A thin servo inside the left wing moves the aileron. It needs a mounting that ties it to both wing skins and leaves it removable from below. We build 200 a year.

Datum: the middle of the servo's arm on its output axis; x along that axis, y aft, z up into the wing. The case fills x = -36 to -4, y = -23 to 7 and z = -5 to 5. Two ears, 2 mm thick, have holes at x = -20, y = -27 and 11. The lead leaves the far end of the case at y = -8, from a plug 8 mm wide and 3 mm thick that stands 2.5 mm out. A flush cover, 1.2 mm thick, fills x = -39 to 5 and y = -32 to 16, with its outside at z = -6.4. Two posts inside it, 7 mm across, press on the ears, and a 2.2 x 9.5 tapping screw through each post and ear holds both cover and servo. The wing is about 21 mm thick there. Its skin is 0.95 mm thick, with an opening 0.3 mm larger than the cover all round.

Stalled, the servo gives 1 N m. Its arm stands down through a slot in the cover and drives a pushrod 16 mm from the axis. Rain may reach the cover, and the wing sees -10 to 45 °C.

The servo's torque is taken by its two screws, 38 mm apart: 1 N m / 0.038 m = 26 N on each. The pushrod also pushes the servo fore or aft with 1 N m / 0.016 m = 63 N, which is 31 N across each screw. It does so 20 mm to one side of both screws, and this twist adds 63 N x 20 mm / 38 mm = 33 N on each, along x. The three forces are square to each other and make about 52 N in all. That is easy for nylon, so I print the frame in PA12 and let it follow both curved skins exactly.

A flange reaches 3 mm past the cover and is bonded inside the lower skin's opening. From it, walls rise to the upper skin and are bonded there too, so the torque goes into both skins and does not bend one.

The cover sits in a recess 1.25 mm deep and so lies flush. The case drops in from below with 0.3 mm of play, and its ears land on two blocks at z = 1, each with a 1.7 mm pilot hole for a tapping screw. Beside the pilots I cut the blocks away to save weight.

The end wall has a gap for the lead and its plug. At the other end the pocket runs on past the case to make room for the arm.

The part in build123d (millimetres):

```python
"""Left servo frame."""

import math
from collections import namedtuple
from functools import cache
from build123d import *

ADD, CUT, KEEP = Mode.ADD, Mode.SUBTRACT, Mode.INTERSECT
SIDES = (1, -1)  # upper, lower
FAR = 1500
WING_WALL = 0.95
BOND = 0.2  # glue line between a skin and what is bonded into it
WING = ((0, 410, 698, 36, 7, 0.4), (320, 441, 703, 32, 6.4, 0.4), (585, 476, 713, 28, 5.6, 0.4), (765, 505, 723, 25, 5, 0.4),
        (885, 537, 731, 22, 4.4, 0.4), (985, 573, 739, 18, 3.4, 0.4), (1050, 602, 745, 15, 2.6, 0.4),
        (1095, 636, 751, 12, 1.6, 0.4), (1122, 678, 755, 8, 0.7, 0.4), (1134, 735, 758, 4, 0, 0.4))
ROOT_X = 115
STUB = ((55, 392, 742, 64, -2.4, 11), (65, 392, 740, 62, -1.7, 10.5), (75, 392, 732, 57, -0.3, 8.5), (85, 396, 718, 50, 2.1, 5.5), (95, 403, 707, 42, 5.1, 2.9),
        (105, 408, 701, 37.4, 6.7, 1.2), (ROOT_X, *WING[0][1:]), (ROOT_X + 10, 411, 696, 35.3, 7, 0.3))  # the wing root's fillet on the pod
AILERON_IN, AILERON_OUT = Vector(438, 666, 2.7), Vector(971, 709, 1.6)  # the hinge line in the wing
LUG_INSET = 6
SERVO_X = (-36, -4)
SERVO_Y = (-23, 7)
SERVO_SCREWS = [(-20, -27), (-20, 11)]
SERVO_LEAD_Y = -8
SERVO_COVER = ((-39, 5), (-32, 16))
SERVO_DEPTH = 6.4
PUSHROD = 45


def row(rows, x):
    """The row at x, on curves that pass through the given rows and never overshoot them."""
    k = max(min(sum(r[0] <= x for r in rows), len(rows) - 1) - 1, 0)
    rate = lambda i: [(b - a) / (rows[i + 1][0] - rows[i][0]) for a, b in zip(rows[i], rows[i + 1])]
    lean = lambda i: rate(0) if i == 0 else rate(i - 1) if i == len(rows) - 1 else [2 * p * q / (p + q) if p * q > 0 else 0 for p, q in zip(rate(i - 1), rate(i))]
    h = rows[k + 1][0] - rows[k][0]
    t = (x - rows[k][0]) / h
    return [(1 + 2 * t) * (1 - t) ** 2 * a + t * (1 - t) ** 2 * h * p + t * t * (3 - 2 * t) * b + t * t * (t - 1) * h * q
            for a, b, p, q in zip(rows[k], rows[k + 1], lean(k), lean(k + 1))]


def stations(rows, start, end, count):
    """Places for a loft's sections: count to each pair of rows, the same for every length that is cut from them."""
    spots = [(p[0] + (q[0] - p[0]) * k / count, 0.4 * (q[0] - p[0]) / count) for p, q in zip(rows, rows[1:]) for k in range(count)]
    inner = [y for y, room in spots if start + room < y < end - room]
    return [start, *(inner if len(inner) > 1 else [start + (end - start) * k / 3 for k in (1, 2)]), end]


def lines(*points):
    return [Edge.make_line(a, b) for a, b in zip(points, points[1:])]


@cache
def ball(rows, x, radius):
    """Slices of a ball that rolls under the skin at station x, each with the row that it lies in."""
    return [(row(rows, x + radius * math.sin(a)), radius * math.cos(a)) for a in (k * math.pi / 16 for k in range(-8, 9))]


@cache
def foil_height(rows, x, y, side, inset=0.0):
    """How far the upper (1) or lower (-1) surface lies from the chord plane, inset under the skin. The thickness is that of a NACA four-digit section; the camber line is a cubic."""
    def outside(at, _, lead, trail, thick, camber, edge):
        u = max((at - lead) / (trail - lead), 0)
        return thick * (1.4845 * u ** 0.5 - 0.63 * u - 1.758 * u ** 2 + 1.4215 * u ** 3 - 0.518 * u ** 4) + side * camber * 4 * u * (1 - u) * (1.3 - 0.6 * u) + edge * u

    if not inset:
        return outside(y, *row(rows, x))
    return min(outside(y - r * math.sin(a), *section) - r * math.cos(a) for section, r in ball(rows, x, inset) for a in (k * math.pi / 32 for k in range(-6, 17)))


def foil_span(rows, x, inset, least=None):
    """The section's front and rear end, inset under the skin; with least it ends where it is so thick."""
    trail = row(rows, x)[2] - inset
    lead = max(section[1] + r for section, r in ball(rows, x, inset))
    if least and inset:
        low = (lead + trail) / 2
        for _ in range(20):
            y = (low + trail) / 2
            low, trail = (y, trail) if foil_height(rows, x, y, 1, inset) + foil_height(rows, x, y, -1, inset) > least else (low, y)
    return lead, trail


def foil_curve(rows, x, side, inset, lead, trail):
    spots = [lead + (trail - lead) * (k / 12) ** 2 for k in range(1, 13)]
    points = [Vector(x, lead, 0)] + [Vector(x, y, side * foil_height(rows, x, y, side, inset)) for y in spots]
    return Edge.make_spline(points, parameters=list(range(13)))


def foil_section(rows, x, inset, side, past):
    if side:
        lead, trail = foil_span(rows, x, inset)
        curve = foil_curve(rows, x, side, inset, lead, trail)
        return Wire([curve] + lines(curve @ 1, (x, trail, -side * past), *([(x, lead, -side * past)] if past else []), curve @ 0))
    upper, lower = (foil_curve(rows, x, s, inset, *foil_span(rows, x, inset, 1.8 if rows is STUB else 0.6)) for s in SIDES)
    a, b = upper @ 1, lower @ 1
    return Wire([upper, Edge.make_three_point_arc(a, (a + b) / 2 + Vector(0, 0.3 * (a.Z - b.Z), 0), b), lower])


def foil(rows, start, end, inset=0.0, side=0, past=0.0):
    """A wing from station start to end. With side: only its upper or lower half, reaching past the chord plane by past."""
    return Solid.make_loft([foil_section(rows, x, inset, side, past) for x in stations(rows, start, end, 3 if rows is STUB else 5)])


def cuboid(xs, ys, zs):
    (x0, x1), (y0, y1), (z0, z1) = (sorted(v or (-FAR, FAR)) for v in (xs, ys, zs))
    return Solid.make_box(x1 - x0, y1 - y0, z1 - z0, Plane((x0, y0, z0)))


def block(xs=None, ys=None, zs=None, mode=ADD, at=Location()):
    """A box between limits, as a feature of the part in hand."""
    add(at * cuboid(xs, ys, zs), mode=mode)


def boss(d, zs, at=Location(), mode=ADD):
    """A round boss between two heights along the z of at, as a feature of the part in hand."""
    add(at * Solid.make_cylinder(d / 2, abs(zs[1] - zs[0]), Plane((0, 0, min(zs)))), mode=mode)


def bore(d, zs, at=Location()):
    boss(d, zs, at, CUT)


def point(place, x=0.0, y=0.0, z=0.0):
    return (place * Pos(x, y, z)).position


Flap = namedtuple("Flap", "rows hinge start end lugs horn")
AILERON_LENGTH = round((AILERON_OUT - AILERON_IN).length)
AILERON_SPLIT = AILERON_LENGTH // 2
AILERON_AXIS = (AILERON_OUT - AILERON_IN).normalized()
AILERON = Flap(WING, Location(Plane(AILERON_IN, AILERON_AXIS, Vector(0, 0, 1) - AILERON_AXIS * AILERON_AXIS.Z)), 0, AILERON_LENGTH,
               (LUG_INSET, AILERON_SPLIT - LUG_INSET, AILERON_LENGTH - LUG_INSET), 150)


def flap_surface(flap, x, y, side, inset=0.0):
    """The height of the aerofoil's surface in the hinge's axes."""
    p = point(flap.hinge, x, y)
    return side * foil_height(flap.rows, p.X, p.Y, side, inset) - p.Z


def servo_seat(flap):
    """The servo's place in the hinge's axes: its cover lies flush, and its output a pushrod's length from the hinge."""
    x, y = flap.horn + sum(SERVO_COVER[0]) / 2, sum(SERVO_COVER[1]) / 2 - PUSHROD
    tilt = math.atan((flap_surface(flap, x, y + 20, -1) - flap_surface(flap, x, y - 20, -1)) / 40)
    z = flap_surface(flap, x, y, -1) + SERVO_DEPTH - sum(SERVO_COVER[1]) / 2 * math.tan(tilt)
    return Pos(flap.horn, -math.sqrt(PUSHROD ** 2 - z ** 2), z) * Rot(math.degrees(tilt), 0, 0)


def servo_frame(flap, wall=WING_WALL):
    """Bonded between both skins round a servo's opening, in the servo's axes"""
    (x0, x1), (y0, y1), at = *SERVO_COVER, flap.hinge * servo_seat(flap)
    with BuildPart() as part:
        block((x0 - 3, x1 + 3), (y0 - 3, y1 + 3), (-SERVO_DEPTH - 3, 4.2 - SERVO_DEPTH))
        block((x0 + 1, x1), (y0 - 0.8, y1 + 0.8), (-SERVO_DEPTH, 25))
        block((x0 - 0.3, x1 + 0.3), (y0 - 0.3, y1 + 0.3), (-20, 1.25 - SERVO_DEPTH), CUT)
        block((SERVO_X[0] - 0.3, x1 - 1.5), (SERVO_Y[0] - 0.3, SERVO_Y[1] + 0.3), None, CUT)
        for x, y in SERVO_SCREWS:
            block((x - 5, x + 5), (y - 4.5, y + 4.5), (-20, 1), CUT)
            bore(1.7, (0, 30), Pos(x, y))
            for xs in ((x0 + 2.7, x - 7), (x + 7, x1 - 1.5)):
                block(xs, (y - 2.6, y + 2.6), None, CUT)
        for xs, zs in (((x0 - 4, x0 + 4), (-3, 3)), ((x0 - 0.3, x0 + 4), (-20, 0))):
            block(xs, (SERVO_LEAD_Y - 4.5, SERVO_LEAD_Y + 4.5), zs, CUT)
        add(at.inverse() * foil(flap.rows, at.position.X + x0 - 9, at.position.X + x1 + 9, wall + BOND), mode=KEEP)
    return part.part


@cache
def make_left_servo_frame():
    return servo_frame(AILERON)


result = make_left_servo_frame()
```
